Workshop dust and a damp cloth must be kept out of a robot joint where its plastic cap meets the aluminium housing. The housing is a tube, 120 mm outside and 112 mm inside, cut off at 24° from square, so its flat rim is an oval. The cap has a 2.5 mm wall, flush with the tube outside except at the oval's high end, where the rounding of its top draws its rim in by up to 1.8 mm. Its screws stop it on hard seats with 2 mm left between the two rims. The seal must stay on the housing when the cap comes off for service. With three joints of this size in each of 300 robots, 900 seals are needed a year.

Hard seats fix the gap at 2 mm, so the seal only has to fill it with a light push. I use closed-cell EPDM foam, 3 mm thick when free: the cap squeezes it by a third, which takes up an uneven moulded rim without bending the cap.

A slanted cut through a round tube is an ellipse, so the ring is one too. Its outer half axes are 59.2 mm and 59.2 / cos 24° = 64.8 mm, which keeps it 0.8 mm inside the outline at the sides, where a cloth does not catch it. The band is 3.5 mm wide at the sides: 3.2 mm of it lies on the 4 mm rim, which gives the adhesive back room to hold, and 0.3 mm overhangs the bore. The cap's thinner wall presses on roughly the outer half. At the oval's high end, toward which the ring is glued 0.4 mm off centre, the cap's drawn-in rim presses on the middle of the band instead; about 0.7 mm of foam shows outside it, and a cloth can rub it there. The ring is flat and of one thickness, so it is die-cut from sheet in one stroke.

The model, in build123d:

```python
"""Large cap gasket."""

import math
from functools import cache
from types import SimpleNamespace
from build123d import *

LARGE = SimpleNamespace(
    name="Large", d=120, port_d=118, front=62, port=72, seam=38, top=75, cap_round=15, band=11, dust=4, lip_d=116,
    wall=4, socket=100, throat=86, throat_t=6, radial=(4, 16), radials=12, pin_r=46.5,
    flange_recess=(70, 6), flange_pcd=54, flange_screw=(5, 16), flange_pin=(5, 10), flange_pilot=42, link_bore=83,
    bearing_d=107, roller_d=70, cup_z=-47, gear_pcd=96, gear_screw=(5, 25), gear_pin=24, gear_bore=108,
    spline_d=85, spline_relief=77, ledge=(-41, -29), pitch_d=63, teeth_z=-28, ring_size=(81, 2),
    boss_d=44, boss_t=4, cup_pcd=33, cup_screw=(5, 16), cup_pin=(5, 16), tube_d=22, tube_bore=19,
    wave_web=4, wave_pcd=29, wave_screw=(3, 10), shaft_bore=23, rotor_seat=36, tail_d=29,
    front_bearing=(35, 47, 7), rear_bearing=(30, 42, 7), shaft_seal=(35, 42, 4), tube_seal=(22, 28, 4),
    stator=(85, 53), stack=22, motor_wall=3, motor_d=107, motor_pcd=99, motor_screw=(4, 30), motor_back=33, notch_r=37,
    brake=(62, 14), brake_pcd=54, brake_screw=(3, 16), brake_grip=10,
    carrier_z=30, carrier_foot=(80, 3), carrier_pcd=74, carrier_screw=(2.5, 8),
    gear_size=25, ratio=120, rated=139, peak=200, speed=150, motor="1.85 Nm rated, 5.2 Nm peak", holding=1.5, brake_watts=8, lead=4,
    grams=dict(outer=480, inner=340, spline=430, flex=75, wave=140, stator=375, rotor=140, brake=180, disc=20, front=27, rear=24, washer=0.7))
SMALL = SimpleNamespace(
    name="Small", d=95, port_d=93, front=54, port=63, seam=29, top=63, cap_round=11, band=8, dust=3, lip_d=91,
    wall=3.5, socket=80, throat=68, throat_t=5, radial=(3, 12), radials=8, pin_r=36.8,
    flange_recess=(52, 4), flange_pcd=42, flange_screw=(4, 12), flange_pin=(3, 10), flange_pilot=32, link_bore=66,
    bearing_d=80, roller_d=50, cup_z=-41, gear_pcd=71, gear_screw=(4, 20), gear_pin=20, gear_bore=84,
    spline_d=60, spline_relief=54, ledge=(-37, -27), pitch_d=43, teeth_z=-26, ring_size=(57, 1.5),
    boss_d=31, boss_t=3, cup_pcd=22.5, cup_screw=(3, 12), cup_pin=(3, 12), tube_d=14, tube_bore=12,
    wave_web=3, wave_pcd=20, wave_screw=(2.5, 8), shaft_bore=15, rotor_seat=24, tail_d=19,
    front_bearing=(25, 32, 4), rear_bearing=(20, 27, 4), shaft_seal=(25, 32, 4), tube_seal=(14, 20, 3),
    stator=(54, 33), stack=17, motor_wall=4, motor_d=78, motor_pcd=70, motor_screw=(3, 25), motor_back=25, notch_r=25,
    brake=(48, 10), brake_pcd=41, brake_screw=(2.5, 12), brake_grip=7.5,
    carrier_z=23, carrier_foot=(62, 13), carrier_pcd=56, carrier_screw=(2.5, 20),
    gear_size=17, ratio=100, rated=31, peak=55, speed=180, motor="0.58 Nm rated, 1.67 Nm peak", holding=0.4, brake_watts=5, lead=3,
    grams=dict(outer=240, inner=160, spline=150, flex=28, wave=50, stator=138, rotor=43, brake=85, disc=8, front=7, rear=6, washer=0.3))
SEAM_SLANT = 24
CAP_SCREW_INSET = 7.5
GASKET_W = 3.5
GASKET_T = 3
SEAM_GAP = 0.5
DUST_REBATE = 2
CLOSE = 0.01
STACK_Z = -4
END_TURNS = 5
RING_T = 1.5
READER_GAP = 0.6
HUB_FLANGE_T = 4.5
RING_HUB = (4.5, 5.5)
CARRIER_ENGAGED = 5
POST = (8, 6)
BOARD_T = 1.6
for s in (LARGE, SMALL):  # sizes that follow from the others
    s.gap = s.band + s.dust - 1  # from a socket's floor to the shoulder of the link in it
    s.lip = s.gap - SEAM_GAP
    s.spigot = s.socket - CLOSE
    s.dust_seat = s.lip_d - 2 * DUST_REBATE
    s.radial_z = s.band / 2 + 0.3
    s.output = s.front + s.band + s.dust
    s.inner_ring_z = -s.front - 2
    s.lug_r = s.d / 2 - CAP_SCREW_INSET
    s.nose_z = s.teeth_z + s.wave_web
    s.stack_top = STACK_Z + s.stack
    s.motor_floor = s.stack_top + END_TURNS + 1
    s.brake_bore = s.tail_d + 7
    s.brake_top = s.motor_back + s.brake[1]
    s.carrier_pilot = s.brake[0] + 1
    s.carrier_grip = s.carrier_screw[1] - CARRIER_ENGAGED
    s.ring_z = s.brake_top + 0.5 + HUB_FLANGE_T  # the seat of the motor's encoder ring
    s.hub_screw_z = s.ring_z - HUB_FLANGE_T / 2
    s.shaft_end = s.ring_z - 0.5
    s.seal_z = s.shaft_end + 0.8
    s.reader_z = s.ring_z + RING_T + READER_GAP
    s.track_z = s.reader_z + BOARD_T + READER_GAP  # the face of the output's encoder ring
    s.tube_end = s.track_z + RING_HUB[1]
    s.board_z = s.reader_z + BOARD_T + POST[0]


def gasket_radii(s):
    """Half axes of the outer and the inner ellipse."""
    return [(r / math.cos(math.radians(SEAM_SLANT)), r) for r in (s.d / 2 - 0.8, s.d / 2 - 0.8 - GASKET_W)]


def gasket(s):
    """Closed-cell EPDM foam, drawn free; the cap squeezes it by a third."""
    outer, inner = gasket_radii(s)
    with BuildPart() as part:
        with BuildSketch():
            Ellipse(*outer)
            Ellipse(*inner, mode=Mode.SUBTRACT)
        extrude(amount=GASKET_T)
    return part.part


@cache
def make_large_cap_gasket():
    return gasket(LARGE)


result = make_large_cap_gasket()
```
